Plugs at the rear of a robot's base get kicked, stepped on and hit by falling cases, and need a shield over them. They sit on an upright plate, in two sockets 140 mm high, centred 115 and 50 mm left of the plate's middle; an air and a grease union are 70 and 125 mm to the right. Three M6 screws along the plate's upper edge, at the middle and 150 mm to each side, can hold the shield as well; they lie 44 mm above the sockets' tops. Plugs must still go in by hand, and their cables leave downward. A foot on the front edge counts as 500 N. 300 a year.

The blows come from above and from the sides, while hands and cables need the front and the underside. That makes a hood: a roof, two cheeks and a flange for the screws, all folded from one laser-cut blank of 4 mm S235.

The hood stands out 158 mm from the plate and is 380 mm wide, so its roof covers both sockets and both unions. The cheeks are deepest at the plate, at 86 mm, and taper toward the front to leave room for a hand; from the side they shield only the upper ends of the sockets.

The flange decides the thickness. 500 N at the front edge bends it with about 78 N m at the line of screws; net of the holes, 320 x 4 mm has a modulus of 854 mm³, which gives 91 MPa against a yield of 235. The blank is too large to tumble, so its edges are brushed before powder coating.

The model, in build123d:

```python
"""Connector guard.

It is drawn as fitted: x points out from the plate, z up, and y = 0 is the plate's middle. The roof's underside is z = 0,
the plate's face x = -12, and the three screws lie at z = -17.
"""

import math
from collections import namedtuple
from build123d import *

LEAD_IN = 0.8
CLEARANCE = {3: 3.4, 4: 4.5, 5: 5.5, 6: 6.6, 8: 9, 10: 11, 12: 13.5, 16: 17.5, 20: 22}
X, Y, Z = Vector(1, 0, 0), Vector(0, 1, 0), Vector(0, 0, 1)


def corners(size, centre=(0, 0, 0)):
    return [Vector(centre) + (i * size[0] / 2, j * size[1] / 2) for i, j in ((1, 1), (-1, 1), (-1, -1), (1, -1))]


def rounded(points, radius):
    """A polygon, counter-clockwise, with round corners; a third number gives a corner its own radius."""
    with BuildSketch() as sketch:
        Polygon(*[p[:2] for p in points], align=None)
        for p in points:
            if r := (p[2] if len(p) > 2 else radius):
                fillet(sketch.vertices().sort_by_distance((p[0], p[1], 0))[0], r)
    return sketch.sketch


def oblong(centre, size, radius):
    return rounded([(p.X, p.Y) for p in corners(size, centre)], radius)


def prism(sketch, z0, z1, plane=Plane.XY):
    with BuildPart() as body:
        extrude(plane.offset(z0) * sketch, amount=z1 - z0, dir=plane.z_dir)
    return body.part


def turned(profile, centre=(0, 0)):
    """A profile of (radius, z) points revolved about an upright axis."""
    with BuildPart() as body:
        with BuildSketch(Plane.XZ):
            Polygon(*profile, align=None)
        revolve(axis=Axis.Z)
    return Pos(*tuple(centre)[:2]) * body.part


def facing(way, origin=(0, 0, 0)):
    return Plane(origin, Y if abs(way.X) > 0.9 else X - way * way.X, way)


def core_drill(cut):
    return round(cut.d - {"drilled": 0, "reamed": 0.2, "tapped": cut.pitch}[cut.kind], 1)


def cutter(cut):
    """The room that a feature takes, along +Z."""
    if cut.kind == "flat":
        return prism(oblong((0, 0), cut.d, 10), 0, cut.depth)
    r, point = cut.d / 2, math.tan(math.radians(90 - cut.point / 2))
    if cut.kind == "seat":
        mouth = [(r, cut.depth - LEAD_IN), (r + LEAD_IN, cut.depth)] if cut.fit else [(r, cut.depth)]
        return turned([(cut.island / 2, 0), (r, 0), *mouth, (cut.island / 2, cut.depth)])
    if cut.kind == "drilled":
        return turned([(0, 0), (0, -cut.depth - r * point), (r, -cut.depth), (r, 0)])
    core = core_drill(cut) / 2
    return turned([(0, 0), (0, -cut.drill - core * point), (core, -cut.drill), (core, -cut.depth), (r, -cut.depth), (r, 0)])


def machine(cuts):
    """Takes the features out of the part that is being built."""
    rooms = [facing(cut.way, spot).location * room for cut in cuts for room in [cutter(cut)] for spot in cut.spots]
    if rooms:
        add(rooms, mode=Mode.SUBTRACT)


Sheet = namedtuple("Sheet", "t outline holes flaps cuts", defaults=((), (), ()))
Flap = namedtuple("Flap", "start end angle radius outline holes", defaults=((),))
WINDOW_CORNER = 2


def pierced(outline, holes):
    """A face less its holes: (x, y, diameter), or (x, y, width, height)."""
    with BuildSketch() as sketch:
        add(outline)
        for x, y, *size in holes:
            with Locations((x, y)):
                if len(size) == 1:
                    Circle(size[0] / 2, mode=Mode.SUBTRACT)
                else:
                    RectangleRounded(*size, WINDOW_CORNER, mode=Mode.SUBTRACT)
    return sketch.sketch


def tab(width, length, radius=5):
    return rounded([(0, 0, 0), (width, 0, 0), (width, length), (0, length)], radius)


PANEL_SCREWS = [(u, v) for v in (114, -114) for u in (-150, 0, 150)] + [(-172, 0), (172, 0)]


def screw_holes(spots, m):
    return [(*tuple(p)[:2], CLEARANCE[m]) for p in spots]


GUARD_LENGTH, GUARD_HALF, GUARD_DROP, GUARD_HOLES = 146, 182, 82, 13
CONNECTOR_GUARD = Sheet(4, rounded([(0, -GUARD_HALF), (GUARD_LENGTH, -GUARD_HALF), (GUARD_LENGTH, GUARD_HALF), (0, GUARD_HALF), (0, 170), (-4, 170), (-4, -170), (0, -170)], 0), (), [
    Flap((0, -GUARD_HALF), (GUARD_LENGTH, -GUARD_HALF), -90, 4, rounded([(0, 0, 0), (GUARD_LENGTH, 0, 0), (GUARD_LENGTH, 14), (16, GUARD_DROP), (0, GUARD_DROP)], 5)),
    Flap((GUARD_LENGTH, GUARD_HALF), (0, GUARD_HALF), -90, 4, rounded([(0, 0, 0), (GUARD_LENGTH, 0, 0), (GUARD_LENGTH, GUARD_DROP), (GUARD_LENGTH - 16, GUARD_DROP), (0, 14)], 5)),
    Flap((-4, 170), (-4, -170), -90, 4, tab(340, GUARD_HOLES + 11), screw_holes([(170 + u, GUARD_HOLES) for u, _ in PANEL_SCREWS[:3]], 6))])
sheet = CONNECTOR_GUARD

with BuildPart() as part:
    extrude(pierced(sheet.outline, sheet.holes), amount=sheet.t)
    for flap in sheet.flaps:
        start, end = Vector(flap.start), Vector(flap.end)
        along, up = (end - start).normalized(), flap.angle > 0
        hinge = Axis(start + Z * (sheet.t + flap.radius if up else -flap.radius), -along if up else along)
        revolve(Face(Wire.make_polygon([start, end, end + Z * sheet.t, start + Z * sheet.t])), hinge, abs(flap.angle))
        add(prism(pierced(flap.outline, flap.holes), -sheet.t, 0, Plane(start, along, -Z)).rotate(hinge, abs(flap.angle)))
    machine(sheet.cuts)

result = part.part
```
